Design the bracket that holds a guard ring round a thruster's propeller. The datum is the outer face of the motor cap, on the shaft's axis.

The cap is 120 mm across, with six M5 screws on a 108 mm circle that can also clamp your part. A 40 mm nose rises from its middle with a 4 mm fillet at the root. An oil screw sticks out from the nose to 24 mm radius, 21.5 mm up, and stays in place when your part comes off.

The guard ring has a 194 mm bore and spans 37 to 67 mm above the datum. The propeller is 180 mm across, its blades 48 to 68 mm up, and it draws its water past your part. The ring may be nudged sideways with 150 N; after a harder knock the bracket is replaced. Sea water; two per vehicle, twenty a year.

Water has to get through, so this is a flat disc with four narrow arms, cut in one piece from 5 mm 5052-H32 and bent. That alloy takes the bends and welds to the ring.

The disc matches the cap's 120 mm and sits under its six screws. The 52 mm hole clears the nose's fillet and lets the disc lift off over the oil screw.

Each arm is 14 mm wide. It runs out flat to 70 mm radius, climbs at 45°, then turns parallel to the shaft. That last tab touches the ring's bore with its two corners and overlaps the ring by 14 mm, enough for a weld. Its inner face stands at 91.7 mm radius, just outside the blade tips at 90.

If one arm took the whole 150 N at the ring's outer edge, it would bend with 150 × 67 / 58 = 173 MPa at the knee, close under the sheet's yield of about 190. The ring passes part of the push to the other arms.

The part in CadQuery (millimetres):

```python
"""Ring spider."""

from math import radians, sqrt, tan
import cadquery as cq

CLEAR = {3: 3.4, 4: 4.5, 5: 5.5, 6: 6.6, 8: 9.0}
CAN_D = 120
CAN_PCD = 108
CAN_SCREWS = 6
CAP_TOP = 51
SHROUD_D = 200
SHROUD_T = 3
SPIDER_T, SPIDER_HOLE, SPIDER_BEND, SPIDER_KNEE = 5, 52, 6.5, 70
RING_ARMS = dict(count=4, first=45, width=14, slope=45, top=102)


def edge_at(point):
    return cq.selectors.NearestToPointSelector((point[0], 0, point[1]))


def bent_arm(width, slope, top, **_):
    """A spider's arm along +x; the corners of its tab touch the guard ring."""
    reach = sqrt((SHROUD_D / 2 - SHROUD_T) ** 2 - (width / 2) ** 2)
    rise = (reach - SPIDER_KNEE) * tan(radians(slope))
    end = top - CAP_TOP
    outer = [(SPIDER_KNEE, 0), (reach, rise)]
    inner = [
        (SPIDER_KNEE - SPIDER_T * tan(radians(slope / 2)), SPIDER_T),
        (reach - SPIDER_T, rise + SPIDER_T * tan(radians((90 - slope) / 2))),
    ]
    return (
        cq.Workplane("XZ")
        .polyline([
            (SPIDER_HOLE, 0), *outer, (reach, end),
            (reach - SPIDER_T, end), *inner[::-1], (SPIDER_HOLE, SPIDER_T),
        ])
        .close()
        .extrude(width / 2, both=True)
        .edges(edge_at(inner[0]) + edge_at(inner[1]))
        .fillet(SPIDER_BEND)
        .edges(edge_at(outer[0]) + edge_at(outer[1]))
        .fillet(SPIDER_BEND + SPIDER_T)
    )


arms = RING_ARMS

piece = (
    cq.Workplane("XY")
    .circle(CAN_D / 2)
    .circle(SPIDER_HOLE / 2)
    .polarArray(CAN_PCD / 2, 30, 360, CAN_SCREWS)
    .circle(CLEAR[5] / 2)
    .extrude(SPIDER_T)
)
arm = bent_arm(**arms)
for k in range(arms["count"]):
    piece = piece.union(arm.rotate((0, 0, 0), (0, 0, 1), arms["first"] + 360 * k / arms["count"]))

result = piece
```
